- Loose ring around the pan of an analytical balance. It shelters the gap under the pan's edge from moving air and must never touch the pan.
- Datum, in mm: pan axis; z = 0 on the steel floor plate on which the ring lies.
- Pan: 80 across, top at z 16, lower edge at z 10. A vessel may overhang it.
- Centring: four ribs on the diagonals. Their outer ends lie on a circle of 85.2 at the floor and lean inward going up.
- Two pins, 4 across and 6 high, stand at radius 51.5 and must be covered.
- Removal by hand, without tools, through a door gap of 122.
- Load: its own weight, the grip of a hand, a tipped vessel of 1.2 N.
- Spills of water and 70% ethanol; wiped often.
- Yearly need: 3,000.

A round, thin-walled piece that is washed with ethanol suits drawn stainless steel. I press it from 0.6 mm 304 in two draws, pierce and trim it, and polish it so that it wipes clean.

The inner wall has a bore of 91 mm, which leaves 5.5 mm around the pan. The crest stands 14 mm high. That is above the pan's lower edge, so air cannot blow straight under it, and 2 mm below the pan's top, so an overhanging vessel does not rest on the ring.

At the bottom, the rest of the drawn cup stays as an inward foot with an 86 mm hole. It fits over the ribs with 0.4 mm of play, and their slope guides the ring down, so it cannot wander to the pan.

From the crest a crowned skirt falls outward to 113 mm. It sheds spills away from the pan, hides the pins and passes the 122 mm gap. Its edge ends about 2 mm above the floor, so liquid is not trapped beneath it.

The model, in build123d:

```python
"""Draft ring."""

from build123d import *

RING_D = 113
RING_BORE = 91
RING_FOOT_D = 86
RING_H = 14
RING_RIM_Z = 3.2
RING_T = 0.6


def ring_sheet(inner, past):
    """The draft ring: a foot, an upright wall, a crest and a crowned cone."""
    wall, edge, low = (RING_BORE + RING_T) / 2, (RING_D - RING_T) / 2, RING_T / 2
    with BuildPart() as ring:
        with BuildSketch(Plane.XZ):
            with BuildLine():
                FilletPolyline((inner, low), (wall, low), (wall, RING_H + 2), (edge - 3.2, 8.8), (edge + past * 3.2 / 5.6, RING_RIM_Z - past), radius=(1.6, 1.6, 15))
            trace(line_width=RING_T)
        revolve(axis=Axis.Z)
    return ring.part


with BuildPart() as ring:
    add(ring_sheet(RING_FOOT_D / 2, 2))
    Cylinder(RING_D / 2, 3 * RING_H, mode=Mode.INTERSECT)

result = ring.part
```
